Each low thruster of an underwater vehicle stands above a deck of rigid foam. This part carries it.

- Datum: the deck. Six M6 inserts, 10 mm across and 40 mm long, are bonded into it on a 55 mm circle, the first 30° from the thrust direction.
- The thruster's seat rests 80.5 mm above the deck; its underside is 44 mm long, along the thrust, and 30 mm wide. It is held from above by two M6 screws, at ±12 mm along the thrust direction, that reach 12.4 mm in.
- The thrust axis is 127.5 mm above the deck; 170 N acts either way.
- Around the deck end there is a round clearance of 74 mm.
- Spread the load: the foam shears at about 5 MPa.
- Sea water to 500 m. 40 a year.

The foam is the weak partner, so I start there. Thrust tips the part with 170 × 0.1275 = 21.7 N m, and the four inserts off the middle line share it: 21,700 / (4 × 23.8) = 228 N each. Over an insert's bonded side, π × 10 × 40 = 1,257 mm², that is 0.18 MPa, far below the foam's 5 MPa. A round foot of 68 mm, 6 mm thick, takes all six screws and fits the clearance.

Above it stands a column of 42 × 20 mm, long side along the thrust. At its root the stress is 170 × 121.5 / 5,880 mm³ = 3.5 MPa, so strength does not set its size. The M6 threads do: 20 mm leaves 7 mm of metal on either side. They are 16 mm deep. The column's 5 mm corners give the foot's screw heads room.

I mill it in one piece from square 6061 bar and anodise it. At 40 a year a casting would not repay its pattern.

CAD program (OpenSCAD, mm):

```openscad
// Pedestal.

$fn = 96;

CLEAR_6 = 6.6;
TUBE_D = 25;
TUBE_R = TUBE_D / 2;
LOW_Z = 80;
DECK_Z = LOW_Z - TUBE_R;
SADDLE_H = 47;
SADDLE_FOOT = 44;
SADDLE_BOLTS = 12;
LOWER_Z = 195;
FOOT_D = 68;
FOOT_T = 6;
FOOT_PCD = 55;
PEDESTAL_H = LOWER_Z - SADDLE_H - DECK_Z;
eps = 0.2;

// A drilled hole going down from the origin, with a 118 degree tip
module hole(d, depth, angle = 118) {
    r = d / 2;
    tip = r * tan(90 - angle / 2);
    rotate([180, 0, 0])
        rotate_extrude()
            polygon([[0, -eps], [r, -eps], [r, depth], [0, depth + tip]]);
}

// A tapped hole: the thread at its full size, then the tapping drill
module tapped(size, depth, pitch) {
    hole(size - pitch, depth + 2 * pitch);
    translate([0, 0, -depth])
        cylinder(d = size, h = depth + eps);
}

difference() {
    union() {
        cylinder(d = FOOT_D, h = FOOT_T);
        linear_extrude(PEDESTAL_H)
            offset(r = 5)
                square([SADDLE_FOOT - 2 - 10, 20 - 10], center = true);
    }

    // Saddle bolts
    for (s = [1, -1])
        translate([s * SADDLE_BOLTS, 0, PEDESTAL_H])
            tapped(6, 16, 1);

    // Foot bolts
    for (a = [30 : 60 : 330])
        rotate([0, 0, a])
            translate([FOOT_PCD / 2, 0, FOOT_T])
                hole(CLEAR_6, FOOT_T + 0.5);
}
```
